Floor plate of an indoor delivery robot, 220 kg laden; 500 a year. Datum: plate centre, x left, y rearward, mm.

- Skirt around it: inside 562x872, ends R1296, corners R68.
- Aluminium stiffening tubes are welded on.
- Front casters, 500 N each: M6 (±210±22.5,-360±22.5). Posts: M8 (±210,-280).
- Rocker supports, 600 N each at rest: M5 (±210±32,280±10), (±210±45,157±20). Stop bolts: M6 (±210,160).
- Front wheel, 785 N on thresholds and at the foot of a ramp: M5 (3,-372±14), (32,-372±14).
- Passing through: wheel units, x ±142 to ±259, y ±85; their 8 mm motor cables, which leave inward at y=0 and rise 4 mm into the plate with the wheels; rear caster blocks, 60 square, (±210,360); nose block, 110 wide, ahead of y=-421, its terminals 50 wide to y=-412.
- Covers, M4: x=±271, y=-300,-165,-55,145,255,325.
- Units, M4: (±68,-358), (±116±26,-370±26), (0,50±36), (-62,55±40), (135,-128), (249,-128), (±36,118), (187,-298.5), (137,-261.5), (±45,-401), (±97,402), (±127.5,±70), (±70,-163±126), (±98,310±58), (147±20,401).
- Boards, M3: (±192±50,-203±40), (62±20,55±30).
- Sockets: 20 mm (±40,-4); 12 mm (±74,-18).
- Speakers fire down at (±116,-370).

Nearly everything on the robot bolts to this plate, so the number of holes decides how it is made. I laser cut it from 6 mm aluminium 5052, which welds well to the stiffening tubes.

The outline is about 556 x 865 and leaves 3 mm to the skirt. The wheel openings are 122 x 192, so a whole wheel unit can drop out, and a 16 mm strip remains outside each for the cover screws. The rear caster openings are 68 x 70, which gives the blocks room to tilt. A notch 118 wide clears the nose block, with a deeper pocket for its terminals.

Boards and most units are screwed on from above, so their holes are tapped. With eight for the rocker supports and two for the stop bolts, that makes 58 threads from M3 to M6. In 6 mm an M4 gets more than eight turns, so the units need no loose nuts. These holes and the small clearance holes are drilled in a jig after cutting. Four slots of 36 x 6 under each speaker let the sound out.

The part in FreeCAD (millimetres):

```python
"""Base plate."""

import math
import FreeCAD as App
import Part
from FreeCAD import Vector

HALF_W, HALF_L = 285, 440
BOW_R, CORNER_R = 1300, 72
BOW_FLAT = 6  # straight between bow and corner
BOW_ANGLE = math.asin((HALF_W - CORNER_R) / math.hypot(BOW_R - CORNER_R, BOW_FLAT)) - math.atan2(BOW_FLAT, BOW_R - CORNER_R)
CORNER_Y = HALF_L - BOW_R + (BOW_R - CORNER_R) * math.cos(BOW_ANGLE) - BOW_FLAT * math.sin(BOW_ANGLE)
SIDES = (1, -1)
SKIRT_T = 4
HATCH_X = 147
DOOR_Y = 422
BASE_T = 6
BASE_INSET = 7
TRACK_X, POST_YS = 210, (-280, 140, 280)  # casters, rockers, posts and deck rails stand in one line on each side
POSTS = [(s * TRACK_X, y) for y in POST_YS for s in SIDES]
MOTOR_SOCKETS, MOTOR_SOCKET_D = [(s * 40, -4) for s in SIDES], 20  # motors and brakes plug in from below
BRAKE_SOCKETS, BRAKE_SOCKET_D = [(s * 74, -18) for s in SIDES], 12
LUG_HOLE = 10
LUG_X = HALF_W - SKIRT_T - LUG_HOLE
FRONT_LUGS, SIDE_LUGS, REAR_LUGS = (-300, -165), (-55, 145), (255, 325)
LUGS = [(s * LUG_X, y) for ys in (FRONT_LUGS, REAR_LUGS) for s in SIDES for y in ys] + [(s * LUG_X, y) for s in SIDES for y in SIDE_LUGS]
LOOM_AT = (162, -280)
CASTER_YS = (-360, 360)
CASTERS = [(s * TRACK_X, y) for y in CASTER_YS for s in SIDES]
CASTER_PITCH = 45
CASTER_HOLES = [(sx * CASTER_PITCH / 2, sy * CASTER_PITCH / 2) for sx in SIDES for sy in SIDES]
CASTER_BOLTS = [(x + dx, y + dy) for x, y in CASTERS for dx, dy in CASTER_HOLES]
FRONT_BOLTS = CASTER_BOLTS[:8]
CASTER_OPENING = (68, 70)
NOSE_SLEEVE_L, NOSE_BRACKET_T = 25, 4
NOSE_BRACKET_Y = -372
NOSE_BRACKET_SCREWS = [(3, s * 14) for s in SIDES]
NOSE_BRACKETS = [(x, NOSE_BRACKET_Y) for x in (0, NOSE_SLEEVE_L + NOSE_BRACKET_T)]  # two of a kind make the fork
PIVOT_Y = POST_YS[2]
CLEVIS_SCREWS = [(sx * 32, sy * 10) for sx in SIDES for sy in SIDES]
DROOP_Y = 160
BRIDGE_Y = 157
BRIDGE_SCREWS = [(sx * 45, sy * 20) for sx in SIDES for sy in SIDES]
HOUSING_L = 192
HOUSING_SCREWS = [(127.5, s * 70) for s in SIDES]
WHEEL_OPENING_XS, CABLE_RELIEF = (140, 262), (36, 30)
BLOCK_Y = -421
BLOCK = (110, 96, 12)
BLOCK_SCREWS = [(s * 45, z) for s in SIDES for z in (126, 146)]
BLOCK_FOOT_Y = -401
LIDAR_Y = -358
LIDAR_FEET = [(s * 68, 0) for s in SIDES]
SPEAKERS, SPEAKER_SCREWS = [(s * 116, -370) for s in SIDES], [(sx * 26, sy * 26) for sx in SIDES for sy in SIDES]
TRAY_Y = -163
TRAY_FEET = [(sx * 70, sy * 126) for sx in SIDES for sy in SIDES]
BATTERY = (170, 290, 64)
STRAP_Y = 310
STRAP_SCREWS = [(sx * 98, sy * 58) for sx in SIDES for sy in SIDES]
DOOR_PAD, DOOR_SQUEEZE, DOOR_SCREW_X, DOOR_FOOT_Y = (150, 50, 6), 2, 97, 402
CONNECTOR = (50, 20, 48)
CONNECTOR_SCREWS = [(s * 36, 0) for s in SIDES]
BATTERY_Y = DOOR_Y - DOOR_PAD[2] + DOOR_SQUEEZE - BATTERY[1] / 2
CONNECTOR_AT = (0, BATTERY_Y - BATTERY[1] / 2 - CONNECTOR[1] / 2)
CONTACTOR_AT = (0, 50)
CONTACTOR_SCREWS = [(0, s * 36) for s in SIDES]
RESISTOR_AT = (-62, 55)
RESISTOR_SCREWS = [(0, s * 40) for s in SIDES]
RELAY_AT = (192, -128)
RELAY_SCREWS = [(s * 57, 0) for s in SIDES]
LOOM_BOX_SCREWS = [(s * 25, -s * 18.5) for s in SIDES]
BOARD_HOLES = [(sx * 50, sy * 40) for sx in SIDES for sy in SIDES]
POWER_BOARD_AT, CONTROL_BOARD_AT = (192, -203), (-192, -203)
BRAKE_BOARD_AT = (62, 55)
BRAKE_BOARD_HOLES = [(sx * 20, sy * 30) for sx in SIDES for sy in SIDES]
PANEL_SCREWS = [(HATCH_X + s * 20, 401) for s in SIDES]
CLEAR = {3: 3.4, 4: 4.5, 5: 5.5, 6: 6.6, 8: 9}
PANEL_PLAY = 0.3
CLEVIS_FEET = [(s * TRACK_X + x, PIVOT_Y + y) for s in SIDES for x, y in CLEVIS_SCREWS]
BRIDGE_FEET = [(s * TRACK_X + x, BRIDGE_Y + y) for s in SIDES for x, y in BRIDGE_SCREWS]
HOUSING_FEET = [(s * x, y) for s in SIDES for x, y in HOUSING_SCREWS]
NOSE_FEET = [(x + dx, y + dy) for x, y in NOSE_BRACKETS for dx, dy in NOSE_BRACKET_SCREWS]
DOOR_FEET = [(s * DOOR_SCREW_X, DOOR_FOOT_Y) for s in SIDES]
BLOCK_FEET = [(s * BLOCK_SCREWS[0][0], BLOCK_FOOT_Y) for s in SIDES]


def plan(inset):
    """The chassis outline, so far inside the skirt's outer face."""
    bow, corner = BOW_R - inset, CORNER_R - inset
    bow_x, bow_y = bow * math.sin(BOW_ANGLE), HALF_L - BOW_R + bow * math.cos(BOW_ANGLE)
    flat_x, flat_y = bow_x + BOW_FLAT * math.cos(BOW_ANGLE), bow_y - BOW_FLAT * math.sin(BOW_ANGLE)
    side = HALF_W - inset
    middle = (BOW_ANGLE + math.pi / 2) / 2
    mid_x, mid_y = HALF_W - CORNER_R + corner * math.sin(middle), CORNER_Y + corner * math.cos(middle)
    edges = []
    for sy in SIDES:
        edges.append(Part.Arc(Vector(-bow_x, sy * bow_y, 0), Vector(0, sy * (HALF_L - inset), 0), Vector(bow_x, sy * bow_y, 0)).toShape())
        edges.append(Part.LineSegment(Vector(sy * side, -CORNER_Y, 0), Vector(sy * side, CORNER_Y, 0)).toShape())
        for sx in SIDES:
            flat_end = Vector(sx * flat_x, sy * flat_y, 0)
            edges.append(Part.LineSegment(Vector(sx * bow_x, sy * bow_y, 0), flat_end).toShape())
            edges.append(Part.Arc(flat_end, Vector(sx * mid_x, sy * mid_y, 0), Vector(sx * side, sy * CORNER_Y, 0)).toShape())
    return Part.Face(Part.Wire(Part.sortEdges(edges)[0]))


def holes(points, d):
    """Round holes through the base plate."""
    return [Part.makeCylinder(d / 2, BASE_T, Vector(x, y, 0)) for x, y in points]


def round_corners(prism, r):
    """Fillet all upright edges."""
    return prism.makeFillet(r, [e for e in prism.Edges if e.BoundBox.ZLength > BASE_T / 2])


def rounded_opening(at, size, r):
    corner = Vector(at[0] - size[0] / 2, at[1] - size[1] / 2, 0)
    return round_corners(Part.makeBox(size[0], size[1], BASE_T, corner), r)


def slot(x, y, length, width):
    r = width / 2
    half = length / 2 - r
    edges = [
        Part.LineSegment(Vector(x - half, y - r, 0), Vector(x + half, y - r, 0)).toShape(),
        Part.Arc(Vector(x + half, y - r, 0), Vector(x + half + r, y, 0), Vector(x + half, y + r, 0)).toShape(),
        Part.LineSegment(Vector(x + half, y + r, 0), Vector(x - half, y + r, 0)).toShape(),
        Part.Arc(Vector(x - half, y + r, 0), Vector(x - half - r, y, 0), Vector(x - half, y - r, 0)).toShape(),
    ]
    return Part.Face(Part.Wire(edges)).extrude(Vector(0, 0, BASE_T))


def around(origin, points):
    return [(origin[0] + x, origin[1] + y) for x, y in points]


def unit_feet():
    """Where the small units are screwed onto the base plate."""
    units = [((0, LIDAR_Y), LIDAR_FEET), *[(at, SPEAKER_SCREWS) for at in SPEAKERS], (CONTACTOR_AT, CONTACTOR_SCREWS), (RESISTOR_AT, RESISTOR_SCREWS),
             (RELAY_AT, RELAY_SCREWS), (CONNECTOR_AT, CONNECTOR_SCREWS), (LOOM_AT, LOOM_BOX_SCREWS)]
    return [foot for at, screws in units for foot in around(at, screws)]


def base_threads():
    """The tapped holes of the base plate, by size."""
    return {3: around(POWER_BOARD_AT, BOARD_HOLES) + around(CONTROL_BOARD_AT, BOARD_HOLES) + around(BRAKE_BOARD_AT, BRAKE_BOARD_HOLES),
            4: unit_feet() + BLOCK_FEET + DOOR_FEET + HOUSING_FEET + around((0, TRAY_Y), TRAY_FEET) + around((0, STRAP_Y), STRAP_SCREWS),
            5: BRIDGE_FEET, 6: [(s * TRACK_X, DROOP_Y) for s in SIDES]}


def base_clearances():
    """The clearance holes of the base plate that are too small to cut, by the size of their screws."""
    return {4: LUGS + PANEL_SCREWS, 5: CLEVIS_FEET + NOSE_FEET}


def wheel_opening():
    x0, x1 = WHEEL_OPENING_XS
    relief_x = x0 - CABLE_RELIEF[0] / 2
    y, relief_y = HOUSING_L / 2, CABLE_RELIEF[1] / 2
    points = [(x0, -y), (x1, -y), (x1, y), (x0, y), (x0, relief_y), (relief_x, relief_y), (relief_x, -relief_y), (x0, -relief_y), (x0, -y)]
    outline = Part.makePolygon([Vector(px, py, 0) for px, py in points])
    return round_corners(Part.Face(outline).extrude(Vector(0, 0, BASE_T)), 4)


plate = plan(BASE_INSET).extrude(Vector(0, 0, BASE_T))

notch_w, notch_y = BLOCK[0] + 8, BLOCK_Y + 0.5
plate = plate.cut(Part.makeBox(notch_w, 40, BASE_T, Vector(-notch_w / 2, notch_y - 40, 0)))
plate = plate.cut(rounded_opening((0, notch_y), (60, 28), 4))

opening = wheel_opening()
cuts = [opening, opening.mirror(Vector(0, 0, 0), Vector(1, 0, 0))]
cuts += [rounded_opening(at, CASTER_OPENING, 4) for at in CASTERS[2:]]
cuts += [slot(x, y + dy, 36, 6) for x, y in SPEAKERS for dy in (-18, -6, 6, 18)]
cuts += holes(FRONT_BOLTS, CLEAR[6])
cuts += holes(POSTS[:2], CLEAR[8])
for d, points in base_clearances().items():
    cuts += holes(points, CLEAR[d])
cuts += holes(MOTOR_SOCKETS, MOTOR_SOCKET_D + PANEL_PLAY)
cuts += holes(BRAKE_SOCKETS, BRAKE_SOCKET_D + PANEL_PLAY)
for d, points in base_threads().items():
    cuts += holes(points, d)

result = plate.cut(cuts).removeSplitter()
Part.show(result)
```
